Two small toothed-belt drives work side by side in a robot's wrist, each at 1:1. One pulley design should serve both motor shafts and both driven shafts.

- Belts: HTD 410-5M-9 at 155 mm centres and HTD 310-5M-9 at 105 mm, both 9 mm wide.
- Shafts: 8 mm, with a flat 3.5 mm from the axis.
- Axial room, from the inner end of the seat: shaft to 12 mm, belt's centre line at 6 mm, a cover at 13.5 mm.
- Radial room: 45 mm in diameter.
- Torque 0.95 N m peak, up to 5,000 rpm, reversing.
- The belt must not walk off either way. It is slipped on while the motor is loose.
- 1,200 a year.

Both belt lengths give the same answer: 410 − 2 × 155 = 100 mm round the pulley, or 20 teeth at 5 mm pitch. The pitch diameter is 31.8 mm and the outside 30.7. Peak torque pulls 0.95 / 0.0159 = 60 N on the belt, with ten teeth in mesh, so aluminium 6061-T6 is strong enough and keeps the spinning mass low.

The pulley is 12 mm wide and has one rim, 36 mm across and 1 mm thick. It is mounted with the rim inward on the motor shaft and outward on the driven shaft. The two rims then hold the belt from both sides, and one part does all four jobs.

The blank is turned and the round grooves are milled. An M3 set screw through a groove's floor bears on the shaft's flat. Tumbling breaks the grooves' mouths, which would otherwise cut the belt.

CAD program (CadQuery, mm):

```python
"""Pulley."""

import cadquery as cq

LEAD = 0.5
SHAFT_D = 8
SHAFT_FLAT = 3.5
PULLEY_Z = 20
PULLEY_D = 30.7
PULLEY_RIM = 36
PULLEY_W = 12
GROOVE_R = 1.7
GROOVE_DEPTH = 2.1
TAP_D = 3

# The tapped hole runs from the bottom of a groove into the bore
pulley_tap = (
    cq.Workplane("YZ", origin=(PULLEY_D / 2 - GROOVE_DEPTH + 0.5, 0, PULLEY_W / 2))
    .circle(TAP_D / 2)
    .extrude(-(PULLEY_D / 2 - GROOVE_DEPTH - SHAFT_FLAT + 0.5))
)

# The grooves' mouths are broken by tumbling, in place of the HTD tip radius
grooves = (
    cq.Workplane("XY", origin=(0, 0, 1))
    .polarArray(PULLEY_D / 2 - GROOVE_DEPTH + GROOVE_R + 2, 0, 360, PULLEY_Z)
    .slot2D(4 + 2 * GROOVE_R, 2 * GROOVE_R)
    .extrude(PULLEY_W)
)

pulley = (
    cq.Workplane("XZ")
    .polyline([
        (SHAFT_D / 2, 0),
        (PULLEY_RIM / 2, 0),
        (PULLEY_RIM / 2, 1),
        (PULLEY_D / 2, 1),
        (PULLEY_D / 2, PULLEY_W),
        (SHAFT_D / 2 + LEAD, PULLEY_W),
        (SHAFT_D / 2, PULLEY_W - LEAD),
    ])
    .close()
    .revolve(360, (0, 0, 0), (0, 1, 0))
    .cut(grooves)
    .cut(pulley_tap)
)

result = pulley
```
